Design the deck that lies on the four arms of a racing quadcopter and carries its electronics and battery connector. From the deck's centre, with y toward the tail, M3 screws pass at (±22, ±21), under 5 mm posts, and at (±15.25, ±15.25), under lock nuts 5.5 mm across flats. Two 3 mm dowels, fixed in a plate below, come up at (0, ±14.5) and share up to 200 N with it. A capacitor 8 mm across lies along y from -10 to 6, sunk through the deck, with its legs rising at y = 8.5. The connector, 15.5 mm wide, sits on top from y = 31 to 47, held by a 2.5 mm cable tie at y = 36, and may be pressed down with 30 N. Yearly need: 300.

Everything here is a hole or an edge in a flat sheet, so the deck is drilled and routed from 2 mm phenolic laminate, which also insulates the connector and the capacitor's legs.

The window is 24 x 22 mm. Lengthwise that clears the can by 1 mm at the front and the legs by about 2 mm at the rear. Its ends, at y = ±11, stay 1 mm clear of the lock nuts, however these are turned.

The dowel holes are 3.05 mm, so the deck drops over dowels that are fixed below.

A tail 18 mm wide runs back to y = 43 for the connector. With 30 N on the connector's mouth, the tail sees about 50 MPa near its root, where 6 mm blends widen it. Two half-round notches of 2 mm radius at y = 36 keep the tie in place.

CAD program (FreeCAD, mm):

```python
"""Middle plate."""

import math
import FreeCAD as App
import Part
from FreeCAD import Vector

POST = (22, 21)  # standoff and outer arm screw
STACK = 30.5 / 2  # inner arm screw, on the 30.5 mm square of standard flight stacks
CORNERS = [(1, -1), (-1, -1), (-1, 1), (1, 1)]
M3_CLEAR = 3.2
PLATE_T = 2
DOWEL_Y = 14.5
DOWEL_CLEAR = 3.05
EAR_R, SIDE_WAIST, END_WAIST = 4, 30, 35
DECK_WINDOW, DECK_WINDOW_R = (24, 22), 4  # in the middle plate, for the capacitor
SHELF_W, SHELF_END, SHELF_R, SHELF_BLEND, TIE_NOTCH = 18, 43, 2, 6, 4  # the middle plate's tail, which carries the battery plug
TIE_Y = 36


def nest(first, second, radius):
    """The hollow of that radius which touches two lobes (centre, radius), met in this order going anticlockwise."""
    (a, ra), (b, rb) = first, second
    span = math.dist(a, b)
    spread = math.acos(((ra + radius) ** 2 + span**2 - (rb + radius) ** 2) / (2 * (ra + radius) * span))
    way = math.atan2(b[1] - a[1], b[0] - a[0]) - spread
    return (a[0] + (ra + radius) * math.cos(way), a[1] + (ra + radius) * math.sin(way)), -radius


def belt(rounds):
    """The face inside a belt laid anticlockwise round lobes (radius > 0) and hollows (radius < 0)."""
    ways = []
    for (a, ra), (b, rb) in zip(rounds, rounds[1:] + rounds[:1]):
        lean = (rb - ra) / math.dist(a, b)
        ways.append(math.degrees(math.atan2(b[1] - a[1], b[0] - a[0]) - math.asin(round(lean, 12))))
    arcs = []
    for k, (centre, r) in enumerate(rounds):
        turn = math.copysign(1, r)
        start = ways[k - 1] - 90 * turn
        sweep = turn * (turn * (ways[k] - ways[k - 1]) % 360)
        angles = [math.radians(start + sweep * part) for part in (0, 0.5, 1)]
        arcs.append([Vector(centre[0] + abs(r) * math.cos(t), centre[1] + abs(r) * math.sin(t), 0) for t in angles])
    edges = []
    for arc, following in zip(arcs, arcs[1:] + arcs[:1]):
        edges.append(Part.Arc(*arc).toShape())
        if (arc[2] - following[0]).Length > 1e-4:
            edges.append(Part.LineSegment(arc[2], following[0]).toShape())
    return Part.Face(Part.Wire(edges))


def corners(x, y):
    return [(sx * x, sy * y) for sx, sy in CORNERS]


DOWELS = [(0, -DOWEL_Y), (0, DOWEL_Y)]


def lower_plate_outline(shelf=False):
    front_left, front_right, rear_right, rear_left = [(at, EAR_R) for at in corners(*POST)]
    waist = nest(rear_left, rear_right, END_WAIST)
    tail = [waist]
    if shelf:
        x, waist_y = SHELF_W / 2 + SHELF_BLEND, waist[0][1]
        half = [((x, waist_y - math.sqrt((END_WAIST - SHELF_BLEND) ** 2 - x**2)), -SHELF_BLEND), ((SHELF_W / 2 - SHELF_R, SHELF_END - SHELF_R), SHELF_R)]
        tail = [waist, *half, *[((-x, y), r) for (x, y), r in reversed(half)], waist]
    return belt([front_left, nest(front_left, rear_left, SIDE_WAIST), rear_left, *tail,
                 rear_right, nest(rear_right, front_right, SIDE_WAIST), front_right, nest(front_right, front_left, END_WAIST)])


TIE_NOTCHES = [(side * SHELF_W / 2, TIE_Y) for side in (1, -1)]


def holes(places, diameter):
    return [Part.makeCylinder(diameter / 2, PLATE_T + 2, Vector(x, y, -1)) for x, y in places]


plate = lower_plate_outline(shelf=True).extrude(Vector(0, 0, PLATE_T))

window_corners = corners(DECK_WINDOW[0] / 2 - DECK_WINDOW_R, DECK_WINDOW[1] / 2 - DECK_WINDOW_R)
window = belt([(at, DECK_WINDOW_R) for at in reversed(window_corners)])
window.translate(Vector(0, 0, -1))

plate = plate.cut([
    *holes(corners(*POST) + corners(STACK, STACK), M3_CLEAR),
    *holes(DOWELS, DOWEL_CLEAR),
    *holes(TIE_NOTCHES, TIE_NOTCH),
    window.extrude(Vector(0, 0, PLATE_T + 2)),
])

result = plate
Part.show(result)
```
